- Sits in a robot's hollow side box where a fixed wheel axle passes through, and keeps the axle's nut from crushing the box.
- Datum: the axle's axis and the box's inner face.
- Box: two plates of 5 mm with a 19 mm gap, 29 mm over all. Each plate has a plywood core with a 9.1 mm hole, between thin skins with 9.5 mm holes.
- Axle: 6 mm, clamped by an M6 lock nut through 18 mm washers on both outer faces of the box.
- Wheel load: up to 182 N, 41 mm outside the box.
- It goes in before the second plate is fitted.
- Yearly need: four.

Plywood creeps under a tight nut, so the clamping force needs a solid path from washer to washer. A steel bush gives it, 29 mm long, the same as the box. It is turned from free-cutting bar, and the second neck is cut after parting off.

The 9 mm necks, 5 mm long, fit the holes in the plate cores with 0.1 mm play and so place the axle in both plates. Between them the body is 12 mm across and 19 mm long. Its shoulders rest against the inner faces, hold the gap and keep the bush from sliding out.

The bore is 6.1 mm, close enough to support the axle at both plates against the overhung wheel, yet free to slide. Chamfers of 0.3 mm at bore and necks help it into the plates and the axle into it.

The model, in OpenSCAD:

```openscad
// Axle spacer.

$fn = 96;

CORE = 4;
SKIN = 0.5;
PLATE = CORE + 2 * SKIN;
BLOCK_W = 19;
MOTOR_X = 53;  // from the robot's middle to the inner face of a plate that carries a motor, further in than the box; INNER_X and OUTER_X are those of the box's two plates
INNER_X = MOTOR_X + PLATE + 2 * BLOCK_W;
OUTER_X = INNER_X + PLATE + BLOCK_W;
SIDE_X = OUTER_X + PLATE;
BUSH_EDGE = 0.3;

// a bush through both plates, which takes the nut's load
AXLE_SPACER_D = 12;
AXLE_SPACER_NECK = 9;
AXLE_SPACER_BORE = 6.1;

AXLE_SPACER_L = SIDE_X - INNER_X;

module bush() {
    body = AXLE_SPACER_D / 2;
    neck = AXLE_SPACER_NECK / 2;
    bore = AXLE_SPACER_BORE / 2;

    rotate_extrude()
        polygon([
            [bore + BUSH_EDGE, 0],
            [neck - BUSH_EDGE, 0],
            [neck, BUSH_EDGE],
            [neck, PLATE],
            [body, PLATE],
            [body, PLATE + BLOCK_W],
            [neck, PLATE + BLOCK_W],
            [neck, AXLE_SPACER_L - BUSH_EDGE],
            [neck - BUSH_EDGE, AXLE_SPACER_L],
            [bore + BUSH_EDGE, AXLE_SPACER_L],
            [bore, AXLE_SPACER_L - BUSH_EDGE],
            [bore, BUSH_EDGE]
        ]);
}

bush();
```
